The wire spool of a welding cell hangs on a single post, and this part stands that post on the cell's floor. Datum: the post's axis, at floor level.
- Post: square steel tube, 50 x 50 x 4 mm, closed at its top by a plate.
- Floor: 5 mm steel with four M5 threads at x = ±45, y = ±45.
- Spool and spindle weigh 16 kg, with their centre 575 mm above the floor. When a forklift brakes, allow half that weight sideways, 80 N.
- Post and foot are coated in an oven as one piece before they go in.
- The stand must unbolt for repairs.
- 150 a year.

The side load sets the job: 80 N x 0.575 m = 46 N m tipping the foot over its edge. I use an 8 mm S235 plate, 124 mm square, laser-cut, with the post welded to its middle. It tips about an edge 62 mm out, so the two far screws pull on a lever of 107 mm. That is 46 / 0.107 / 2 = about 215 N each, which M5 threads in 5 mm of steel hold easily.

The four 6 mm holes sit over the floor's threads. Their centres are 20 mm outside the post's faces, which leaves room for the weld and a screw head.

The tube is shut at the top, so welding the foot on would seal it. A 12 mm hole in the centre lets the hot air out in the coating oven.

The part in build123d (millimetres):

```python
"""Stand foot."""

from build123d import *

ADD = Mode.ADD
CUT = Mode.SUBTRACT
WAYS = {"+X": (1, 0, 0), "-X": (-1, 0, 0), "+Y": (0, 1, 0), "-Y": (0, -1, 0), "+Z": (0, 0, 1), "-Z": (0, 0, -1)}
CENTRE = [(0, 0)]


def grid(us, vs):
    return [(u, v) for u in us for v in vs]


def both(size, centre=0):
    return (centre - size, centre + size)


def outline(*corners):
    """A face through corners (u, v) or (u, v, radius)."""
    if sum(a[0] * b[1] - a[1] * b[0] for a, b in zip(corners, corners[1:] + corners[:1])) < 0:
        corners = corners[::-1]
    with BuildSketch() as sketch:
        Polygon(*[c[:2] for c in corners], align=None)
        for corner in corners:
            if len(corner) > 2 and corner[2]:
                fillet(sketch.vertices().sort_by_distance((*corner[:2], 0))[0], corner[2])
    return sketch.sketch.face()


def rect(u0, u1, v0, v1, r=0):
    return outline((u0, v0, r), (u1, v0, r), (u1, v1, r), (u0, v1, r))


def disc(d, at=(0, 0)):
    return Face(Wire.make_circle(d / 2, Plane((*at, 0))))


def station(axis, at):
    """The plane across an axis; its u and v are the other two axes, in the order x, y, z."""
    return {"X": Plane.YZ.offset(at), "Y": Plane.XZ.offset(-at), "Z": Plane.XY.offset(at)}[axis]


def prism(axis, sketches, start, end, mode=ADD):
    sketches = sketches if isinstance(sketches, list) else [sketches]
    add([Solid.extrude(station(axis, start) * s, Vector(WAYS["+" + axis]) * (end - start)) for s in sketches], mode=mode)


def rod(axis, points, d, start, end, mode=ADD):
    prism(axis, [disc(d, p) for p in points], start, end, mode)


def rounded_square(half, r):
    return rect(*both(half), *both(half), r)


SPOOL_FOOT_BOLTS = grid(both(45), both(45))
STAND_FOOT_T = 8

with BuildPart() as part:
    prism("Z", rounded_square(62, 6), 0, STAND_FOOT_T)
    rod("Z", SPOOL_FOOT_BOLTS, 6, 0, STAND_FOOT_T, CUT)
    rod("Z", CENTRE, 12, 0, STAND_FOOT_T, CUT)  # vent

result = part.part
```
